- Right side of a drive carrier: it runs in the server's guide and carries the hinge of the front lever.
- Datum, mm: x right from the carrier's centre, y back from its front, z from mid height.
- Guide face at x 38.5, ending in a shoulder at y 121.4 that must take pushes on the front.
- Lever: 2 mm pin at x 34.5, y 5; two ears within z ±4.8; back face at y 2 when shut. It must stop at 60 degrees and stand a 60 N pull, 24 from the pin.
- The lever's torsion spring needs a fixed seat 2.6 behind the pin, left of it.
- Plastic bezel: post face at y 15.4, x 25 to 30.5, with screw holes at x 28.3, z ±3.4. A shield lies at y 18; its spring contact fingers reach forward over the rail's top and bottom, and their tips, at about y 4, slide in shallow grooves.
- Steel rail, 0.4 thick, outer face at x 35.5; the drive passes 0.17 inside it. M3 drive screws at y 29.65 and 106.25, z 4.5.
- Keep it light. 200,000 a year.

The stop sets the material. A 60 N pull at 24 mm is 1440 Nmm, and the stop can bear at most 2.8 from the pin, so it sees over 500 N. A zinc die casting takes that on two small inclined shoulders, which meet the lever's back face at 60 degrees.

The fork is open for 10 mm between its ears. Its holes are drilled 1.98 in line, so the 2 mm pin presses in. A rib between the ears gives the spring its seat.

A tongue about 2.6 thick fills the space between post and shield, where the two screws clamp it. The runner ends at y 121, 0.4 short of the shoulder.

Three pegs hold the steel rail. They stand in shallow recesses, so that a dimpled rail can keep their peened heads flush and clear of the drive. Four oblong holes, 14.5 × 8, save weight in the web.

CAD program (CadQuery, mm):

```python
"""Hinge rail. Right runner, with the lever's fork and a tongue that is screwed into the bezel."""

from math import cos, radians, sin, tan
import cadquery as cq

drive_l, drive_h, drive_front = 100.45, 15, 19.8
screw_ys = [drive_front + drive_l - s for s in (90.6, 14)]
screw_z = drive_h / 2 - 3
screw_hole = 3.4
rail_t = 0.4
rail_x = 35.1
rail_bottom = -6
dimple_d = 2.8
top, side, wall, draft = 7.75, 38.5, 1.2, 0.5
runner_top = 7.5
runner_waist = 6.5
right_end = 121
web_x, head_room, root_z = 36.8, 7, 5  # outer recess, which narrows at the runner's root
peg_d, head_d, head_h = 1.6, 2.6, 0.4
right_pegs = [(23, -3), (114, -3), (114, 3)]
inner = 6.35
face_y = 2
back_y = 16
joint_x = 30.5
post_x = 25
post_y = 7.6
fixing_x = 28.3
fixing_z = 3.4
groove_y, groove_depth = (3.2, 5.4), 0.4
room_y = 13.3
play = 0.2
pivot, opening, fork_r, fork_z = (34.5, 5), 60, 2.8, 5
pin_seat = 1.98
pin_face = 1.4
tongue_y = 15.4
tongue_hole = 2.4
leg_seat_z = (-2.3, -0.6)
shield_y = 18
seat_x = rail_x + rail_t
fork_x = pivot[0] + play
fixings = [(fixing_x, z) for z in (-fixing_z, fixing_z)]


def across(x):
    """The place of a profile (y, z) that lies across the rail at x."""
    return cq.Location(cq.Plane.named("YZ", (x, 0, 0)))


def span(x, y0, y1, z0, z1):
    """A rectangle at x by its limits."""
    return cq.Workplane("YZ", origin=(x, (y0 + y1) / 2, (z0 + z1) / 2)).rect(y1 - y0, z1 - z0)


def outline(*corners):
    """A polygon; a corner (u, v, r) is rounded."""
    wire = cq.Wire.makePolygon([cq.Vector(c[0], c[1], 0) for c in corners], close=True)
    face = cq.Face.makeFromWires(wire)
    for u, v, r in (c for c in corners if len(c) > 2):
        corner = cq.Vector(u, v, 0)
        vertex = min(face.Vertices(), key=lambda p: (p.Center() - corner).Length)
        face = face.fillet2D(r, [vertex])
    return face.outerWire()


def drafted(profile, x, reach, taper):
    """A profile (y, z) drawn out from x; it narrows with the taper."""
    end = profile.offset2D(-abs(reach) * tan(radians(taper)), "intersection")[0]
    end = end.moved(cq.Location((0, 0, reach)))
    return cq.Workplane(obj=cq.Solid.makeLoft([profile, end], True).moved(across(x)))


def heel(y):
    return pivot[0] + (pivot[1] - face_y + (y - pivot[1]) * cos(radians(opening))) / sin(radians(opening))


fork = outline(
    (face_y, -top), (back_y, -top), (back_y, top), (face_y, top),
    (face_y, fork_z), (room_y - play, fork_z), (room_y - play, -fork_z), (face_y, -fork_z),
)
rail = drafted(fork, fork_x, joint_x - fork_x, 1).union(drafted(fork, fork_x, side - fork_x, 1))

# The fork's round nose runs out in the shoulder that stops the lever's heel
y = pivot[1] - fork_r
shoulder = outline((joint_x, y + 0.1), (heel(y), y, fork_r), (heel(room_y), room_y), (heel(room_y), 0), (joint_x, 0))
rail = rail.cut(cq.Workplane("XY").add(shoulder).toPending().extrude(top, both=True))

# Finger grooves
x0, x1 = joint_x, pivot[0] + pin_face
y0, y1 = groove_y[0], pivot[1] + pin_face
for z in (-top, top):
    rail = rail.cut(
        cq.Workplane("XY", origin=((x0 + x1) / 2, (y0 + y1) / 2, z)).box(x1 - x0, y1 - y0, 2 * groove_depth)
    )

# The runner rises round the drive's screws, whose heads lie in its recess
profile = outline(
    (back_y - 1, -runner_top), (35, -runner_top, 8), (45, rail_bottom, 8), (right_end, rail_bottom, 1.5),
    (right_end, runner_top, 2.5), (100, runner_top, 8), (95, runner_waist, 8), (51, runner_waist, 8),
    (45, runner_top, 8), (back_y - 1, runner_top),
)
rail = rail.union(drafted(profile, seat_x, side - seat_x, 1))

recess_depth = side - web_x
recess = (
    cq.Workplane("YZ", origin=(web_x, 0, 0))
    .add(profile.offset2D(-wall)[0].moved(across(web_x)))
    .toPending()
    .extrude(recess_depth)
    .cut(span(web_x, right_end - 5, right_end, -top, top).extrude(recess_depth))
    .cut(span(web_x, 0, right_end, -top, -root_z).extrude(recess_depth))
    .cut(span(web_x, 0, screw_ys[0], root_z, top).extrude(recess_depth))
)
for y in screw_ys:
    recess = recess.union(span(web_x, y - head_room / 2, y + head_room / 2, 0, top).extrude(recess_depth))
rail = rail.cut(recess)

lead_in = (
    cq.Workplane("XY")
    .polyline([(side, right_end - 4), (side, right_end), (side - 1, right_end)])
    .close()
    .extrude(top, both=True)
)
rail = rail.cut(lead_in)

seat = cq.Workplane("YZ", origin=(seat_x, 0, 0))
rail = rail.cut(
    seat.pushPoints([(y, screw_z) for y in screw_ys]).circle(screw_hole / 2).extrude(side - seat_x, combine=False)
)

# Seat for the spring's leg, tongue between post and shield, lightening holes and pegs
rail = rail.union(span(fork_x, post_y, room_y, *leg_seat_z).extrude(joint_x - fork_x, taper=draft))
rail = rail.union(
    span(seat_x, tongue_y - 0.05, shield_y + 0.03, play - inner, inner - play).extrude(post_x - seat_x, taper=draft)
)

windows = cq.Sketch().rarray(17, 1, 4, 1).rect(14.5, 8).reset().vertices().fillet(2.5).reset()
rail = rail.cut(
    cq.Workplane("YZ", origin=(seat_x, sum(screw_ys) / 2, 0))
    .placeSketch(windows)
    .extrude(web_x - seat_x, taper=-2)
)

dimples = (
    cq.Workplane("YZ", origin=(seat_x, 0, 0))
    .pushPoints(right_pegs)
    .circle(dimple_d / 2 + 2 * head_h)
    .extrude(head_h, taper=30)
)
rail = rail.cut(dimples)

# Pegs through the drive's rail, staked to a head
peg = (
    cq.Workplane("XZ")
    .polyline([
        (0, 0), (peg_d / 2, 0), (peg_d / 2, -rail_t), (head_d / 2, -rail_t),
        ((head_d - head_h) / 2, -rail_t - head_h), (0, -rail_t - head_h),
    ])
    .close()
    .revolve(360, (0, 0, 0), (0, 1, 0))
    .val()
)
pegs = (
    cq.Workplane("YZ", origin=(seat_x + head_h, 0, 0))
    .pushPoints(right_pegs)
    .eachpoint(lambda place: peg.moved(place), useLocalCoordinates=True)
)
rail = rail.union(pegs)

rail = rail.cut(cq.Workplane("XY").center(*pivot).circle(pin_seat / 2).extrude(top, both=True))
rail = rail.cut(
    cq.Workplane("XZ", origin=(0, tongue_y, 0))
    .pushPoints(fixings)
    .circle(tongue_hole / 2)
    .extrude(shield_y - tongue_y, both=True)
)

result = rail
```
